- Holds a robot's elbow drive on the turning output of the arm's twist joint.
- Datum: elbow axis = z; x and y across it.
- Elbow module: 92.5 mm ring seated at z = 13, 75 mm body below, eight M4 on an 82 mm circle, 3 mm dowel at 45°.
- Twist output: face at y = -123, axis at x = -34; 30 mm pilot, M4 threads every 45° on a 52 mm circle, 5 mm dowel on a 41 mm circle, midway between two threads.
- The next link's plates turn at z = ±43. Its stop pin, 11 mm over the rubber, runs at 43 mm radius, z = -42.5 to -35.5. Halt it 1° past -55° and 125°.
- Covers: M3 at 52 mm radius, at ±45°, 135° and 180°.
- Cable plug, 26 x 12 x 7 mm, centred at (-34, -93, 0), its length along y. Its 5 mm cable comes up through the middle of the twist output.
- 120 N m about the elbow, also against the stop; 45 N m sideways at the twist output; 70 N m about the twist axis.
- 60 a year.

Two flanges at right angles, one of them offset, call for one solid piece: 6061-T6, milled from both sides, then from the foot.

A 16 mm plate forms a ring round the module and runs down to an 8 mm foot, 64 mm square. The plate stands across the foot's middle and covers two of the eight output threads, so six M4 screws hold it.

A slot takes the cable plug but keeps a 3 mm shelf to glue it to. Beside the slot 42 mm of plate remain, and 45 N m sideways make 45,000 / (42 × 16² / 6) = 25 MPa. The twist drive's 70 N m push the two 21 mm strips opposite ways with 70 / 0.043 = 1,630 N. Over the slot's 50 mm that makes 1,630 × 25 / (21 × 16² / 6) = 45 MPa.

Two lugs reach down to z = -41 to meet the pin. At 120 N m the pin pushes with 120 / 0.043 = 2,790 N, 35 mm from the lug's root. Each lug is 9.5 mm thick and about 21 mm long, which gives about 140 MPa. Its face lies 14° round from its middle, so 2,790 × sin 14° = 675 N also bend it outward, across its thickness, for another 75 MPa. Together that is about 210 MPa at a corner of the root, against a yield of 240 to 276 MPa: it holds, with little to spare. Four small ears carry the cover screws.

CAD program (CadQuery, mm):

```python
"""Elbow bracket. A ring for the elbow's module on a foot that the twist joint turns. It carries the elbow's stop lugs, and a shelf for the chain plug."""

from math import asin, cos, degrees, hypot, radians, sin
import cadquery as cq

TWIST_Z, ELBOW_Z, ELBOW_OFFSET = 745, 868, 34
FOLD = 135  # degrees from straight; the elbow's range counts from here
ELBOW_RANGE = (-10, 170)
PITCH = {2.5: 0.45, 3: 0.5, 4: 0.7, 5: 0.8, 6: 1, 8: 1.25, 12: 1.75}
CLEAR = {2.5: 2.9, 3: 3.4, 4: 4.5, 5: 5.5, 6: 6.6, 8: 9}
LEAD_IN = 0.5
BOND = 0.05  # glue line
SLIP = 0.04
EASY = 0.03
LARGE = {"mount_pcd": 82, "body": 75}
MEDIUM = {"output_pcd": 52}
JOINT_SCREWS = 8
PILOT_D, PILOT_H = 30, 2
SEAT_AT = 30
CHAIN_PLUG = (26, 12, 7)
FORK = 43
LEDGE_Z = FORK - SEAT_AT
BRACKET_T = 16
BRACKET_FOOT = 8
BRACKET_HALF = 32
ELBOW_STOP_R = 43
STOP_SLEEVE = (11, 7)
OVERRUN = 1
HOOD_EARS = [(52 * cos(radians(a)), 52 * sin(radians(a))) for a in (45, 135, -45, 180)]


def level(z):
    return cq.Plane.XY(origin=(0, 0, z))


def circle_of(pcd, count=JOINT_SCREWS, start=22.5, at=(0, 0)):
    turns = [radians(start + k * 360 / count) for k in range(count)]
    return [(at[0] + pcd / 2 * cos(a), at[1] + pcd / 2 * sin(a)) for a in turns]


def posts(plane, spots, d, length):
    """Round bosses, or holes, from a plane: along its normal, or against it if the length is negative."""
    return cq.Workplane(plane).pushPoints(spots).circle(d / 2).extrude(length)


def holes(plane, spots, d, depth):
    """Holes into the face that lies in this plane."""
    return posts(plane, spots, d, -depth)


def tapped(plane, spots, d, depth):
    """Blind tapped holes, drilled three pitches deeper."""
    drill = holes(plane, spots, round(d - PITCH[d], 1), depth + 3 * PITCH[d])
    return holes(plane, spots, d, depth).union(drill)


def reamed(plane, spots, d, fit, depth):
    """Holes for dowels."""
    return holes(plane, spots, d + fit, depth)


def bore(plane, d, depth):
    """A seat with a lead-in chamfer."""
    lead_in = cq.Solid.makeCone(d / 2 + LEAD_IN, d / 2, LEAD_IN, plane.origin, plane.zDir * -1)
    return holes(plane, [(0, 0)], d, depth).union(cq.Workplane(obj=lead_in))


NECK_Y = TWIST_Z - ELBOW_Z  # the twist flange, below the elbow axis
OUTPUT_DOWEL_PCD, OUTPUT_DOWEL_ANGLE = 41, 45


def output_dowel(x=0, turn=0):
    """It clocks a link to the reducer's output."""
    return circle_of(OUTPUT_DOWEL_PCD, 1, OUTPUT_DOWEL_ANGLE + turn, (x, 0))


def module_dowel(j, x=0, turn=0):
    """It clocks a module in its seat, opposite the side where the module's cable enters."""
    return circle_of(j["mount_pcd"], 1, 180 + turn, (x, 0))


ELBOW_TURN = 225
BRACKET_PLANE = cq.Plane(origin=(-ELBOW_OFFSET, NECK_Y, 0), xDir=(1, 0, 0), normal=(0, 1, 0))
FOOT_TOP = cq.Plane(origin=(-ELBOW_OFFSET, NECK_Y + BRACKET_FOOT, 0), xDir=(1, 0, 0), normal=(0, 1, 0))
FOOT_UNDERSIDE = cq.Plane(origin=(-ELBOW_OFFSET, NECK_Y, 0), xDir=(1, 0, 0), normal=(0, -1, 0))
BRACKET_SCREWS, BRACKET_TURN = [(x, y) for x, y in circle_of(MEDIUM["output_pcd"], start=0) if abs(y) > 1], 22.5
BRACKET_SLOT_Y, SHELF_Z, LUG_Z, LUG_ARC = NECK_Y + BRACKET_FOOT + 26, CHAIN_PLUG[2] / 2 + BOND, 2 - FORK, 28


def elbow_lug(start):
    """A sector of the bracket's ring, up to the web."""
    inner, outer = (
        [circle_of(pcd, 1, start + turn)[0] for turn in (0, LUG_ARC / 2, LUG_ARC)]
        for pcd in (LARGE["body"] + 2, 96)
    )
    return (
        cq.Workplane(level(LUG_Z))
        .moveTo(*inner[0])
        .lineTo(*outer[0])
        .threePointArc(outer[1], outer[2])
        .lineTo(*inner[2])
        .threePointArc(inner[1], inner[0])
        .close()
        .extrude(LEDGE_Z - BRACKET_T - LUG_Z)
    )


def slot(z, depth):
    return (
        cq.Workplane(level(z))
        .center(-ELBOW_OFFSET, BRACKET_SLOT_Y)
        .slot2D(50, 22, 90)
        .extrude(depth)
    )


# The stop pin's sleeve swings between the faces of the two lugs.
past = OVERRUN + degrees(asin(STOP_SLEEVE[0] / 2 / ELBOW_STOP_R))
low, high = (90 - FOLD + end for end in ELBOW_RANGE)

x0, x1 = -ELBOW_OFFSET - BRACKET_HALF, -ELBOW_OFFSET + BRACKET_HALF
web = (
    cq.Workplane(level(LEDGE_Z))
    .circle(48)
    .extrude(-BRACKET_T)
    .pushPoints(HOOD_EARS)
    .circle(5.5)
    .extrude(-BRACKET_T)
    .polyline([(x0, NECK_Y), (x1, NECK_Y), (x1, -20), (-40, -10), (x0, -60)])
    .close()
    .extrude(-BRACKET_T)
    # the corners where the ears and the neck meet the ring
    .edges("|Z")
    .filter(lambda e: abs(hypot(e.Center().x, e.Center().y) - 48) < 0.01 and e.Center().x < 47)
    .fillet(6)
)
foot = cq.Workplane("XY", origin=(-ELBOW_OFFSET, NECK_Y + BRACKET_FOOT / 2, 0)).box(
    2 * BRACKET_HALF, BRACKET_FOOT, 2 * BRACKET_HALF
)

bracket = (
    web.cut(slot(SHELF_Z, -BRACKET_T))
    .cut(slot(SHELF_Z + 3, BRACKET_T))
    .cut(holes(level(LEDGE_Z), [(-ELBOW_OFFSET, BRACKET_SLOT_Y - 14)], 22, BRACKET_T))
    .union(elbow_lug(low - past - LUG_ARC))
    .union(elbow_lug(high + past))
    .union(foot)
    .cut(bore(level(LEDGE_Z), LARGE["body"] + SLIP, BRACKET_T))
    .cut(tapped(level(LEDGE_Z), circle_of(LARGE["mount_pcd"]), 4, 11))
    .cut(reamed(level(LEDGE_Z), module_dowel(LARGE, 0, ELBOW_TURN), 3, EASY, BRACKET_T))
    .cut(reamed(FOOT_TOP, output_dowel(0, BRACKET_TURN), 5, EASY, BRACKET_FOOT))
    .cut(tapped(level(LEDGE_Z), HOOD_EARS, 3, 8))
    .cut(bore(FOOT_UNDERSIDE, PILOT_D + SLIP, PILOT_H + 0.5))
    .cut(posts(BRACKET_PLANE, [(0, 0)], 14, BRACKET_FOOT + 8))
    .cut(posts(BRACKET_PLANE, BRACKET_SCREWS, CLEAR[4], BRACKET_FOOT))
)

result = bracket
```
